- Closes a narrow access opening in the flat top of a robot's turntable, and lets two motor leads out through one gland.
- Datum: the turntable's axis, with x forward.
- The opening is a segment between x = −128 mm and a circle of 155 mm radius. A flat land surrounds it, out to x = −114 and a radius of 169 mm.
- Four M4 threads in the land: x −122, y ±100, and x −156.5, y ±42.
- A 1 mm rubber gasket lies between.
- The gland has an M20 × 1.5 male thread 6 mm long and a 24 mm hexagon. Its leads are 7.5 and 4.5 mm thick and go to a motor on the side of positive y.
- No load but the pull of the leads. Dust and spatter, IP54.
- Yearly need: 300.

A flat plate does this job, laser-cut from 4 mm S235 and powder-coated; cold-rolled DC01 normally ends at 3 mm. It follows the land's outline, so the gasket is pressed over its full width, and its two sharp ends are rounded to 6 mm.

The gland decides the thickness. It could be held by a nut inside, but one that is 24 mm across its flats is nearly 28 mm across its corners, and can't be turned in an opening 27 mm wide at most. I tap the plate instead. At 4 mm it gives 2.7 turns of M20 × 1.5, where 3 mm would give only two.

The opening is 27 mm wide at its middle, and the gland's 20 mm stud comes out 2 mm below the plate. So the gland sits midway, at x −140, where it has nearly 2 mm on either side. At y 30 it is on the motor's side and still clear of the nearest screw.

The four 4.5 mm holes match the land's threads.

CAD program (CadQuery, mm):

```python
"""Deck cover."""

import math
import cadquery as cq

CLEARANCE = {3: 3.4, 4: 4.5, 5: 5.5, 6: 6.6, 8: 9, 10: 11, 12: 13.5, 16: 18}


def polar(r, angle):
    return r * math.cos(math.radians(angle)), r * math.sin(math.radians(angle))


GLAND_M = 20  # gland thread, EN 60423
PANEL_T = 4
DECK_COVER_X = -114
DECK_COVER_R = 169
DECK_SPOTS = [(-122, -100), (-122, 100), polar(162, 165), polar(162, 195)]
DECK_GLAND_SPOT = (-140, 30)

half_width = math.sqrt(DECK_COVER_R**2 - DECK_COVER_X**2)

result = (
    cq.Workplane("XY")
    .moveTo(DECK_COVER_X, half_width)
    .threePointArc((-DECK_COVER_R, 0), (DECK_COVER_X, -half_width))
    .close()
    .extrude(PANEL_T)
    .edges("|Z")
    .fillet(6)
    .faces(">Z")
    .workplane(origin=(0, 0, 0))
    .pushPoints(DECK_SPOTS)
    .hole(CLEARANCE[4])
    .faces(">Z")
    .workplane(origin=(0, 0, 0))
    .pushPoints([DECK_GLAND_SPOT])
    .hole(GLAND_M)
)
```
